- Spacer that holds a bumper bar ahead of an indoor robot's nose.
- Datum: the nose wall's outer face, on the arm's axis.
- The wall is 3 mm sheet with a 5.5 mm hole on the axis, reached from inside.
- The bar's back face lies 45 mm ahead. The bar is 19 mm high and 12 mm thick, with a 5.5 mm countersunk hole on the same axis, reached from the front.
- Worst load: a 400 N push along the axis, all of it on one arm.
- The bar must come off without opening the chassis.
- Thirty a year.

The push runs straight along the arm, so strength is not what sets its size: 400 N over the section around an M5 thread is about 1.5 MPa. The diameter is 19 mm, the bar's full height, because a broad end spreads the push over the thin wall and keeps the bar from rocking.

It is turned from 6061-T6 bar to 45 mm long, with both ends faced square and chamfered 0.5 mm. Each end has its own M5 thread, so the bar can be unscrewed from the front while the arm stays on the wall. A through bolt would be simpler to make, but would free both at once.

The threads are 14 mm deep in 18 mm holes. That leaves 9 mm solid between them, and both ends are alike, so the arm can't be fitted the wrong way round.

The model, in CadQuery:

```python
"""Bumper arm."""

import cadquery as cq

LEAD_IN = 0.5
ARM_D, ARM_L, ARM_TAP_L, ARM_DRILL_L = 19, 45, 14, 18

arm = (
    cq.Workplane("XY")
    .circle(ARM_D / 2)
    .extrude(ARM_L)
    .faces("<Z or >Z")
    .edges()
    .chamfer(LEAD_IN)
)
for end in (">Z", "<Z"):
    arm = arm.faces(end).workplane().cboreHole(4.2, 5, ARM_TAP_L, ARM_DRILL_L)  # M5

result = arm
```
